A 4.3 kg battery pack in a survey boat is changed on the river bank, by hand and without tools. Two M6 rods rise beside its ends, 150 mm apart, and stand 17 mm above its flat top. Design the piece that bridges them and keeps the pack down under hand-turned nuts. The battery's plug and fuse stand on the same top, and their nearest edges are 18 mm to either side of the line through the rods. It all comes out through a round hatch of 198 mm. If the boat is dropped or rolls over, a 5 g shock pushes the pack up with 210 N. The air is damp. 150 a year.

A flat strip does this, so I laser cut it from aluminium 5052 and deburr it. There is nothing to bend.

It is 24 mm wide, which leaves 6 mm to plug and fuse, and 172 mm long, so it lifts out of the hatch flat. The 6.6 mm holes, 150 mm apart, drop over the rods easily. Corners of 6 mm spare the fingers.

Thickness comes from the shock. With 210 N spread along 150 mm, the moment is 210 x 150 / 8, or 3.9 N m. At 3 mm the section modulus is 36 mm³ and the stress 110 MPa, against a yield of about 190. At 2 mm it would be 246 MPa, and the strip would stay bent. The rods keep 14 mm above the strip for a spring washer and a wing nut.

The model, in build123d:

```python
"""Battery bar."""

from build123d import *

PLATE_T = 3
BATTERY_RODS = 150
SIDES = (-1, 1)  # the strip's two ends
RODS = [(s * BATTERY_RODS / 2, 0) for s in SIDES]
thickness = PLATE_T
length = BATTERY_RODS + 22
width = 24
r = 6
holes = [(6.6, RODS)]
window = None

with BuildPart() as body:
    with BuildSketch():
        if width:
            RectangleRounded(length, width, r)
        else:
            Circle(length / 2)
        if window:
            RectangleRounded(*window, mode=Mode.SUBTRACT)
        for d, points in holes:
            with Locations(*points):
                Circle(d / 2, mode=Mode.SUBTRACT)
    extrude(amount=thickness)

result = body.part
```
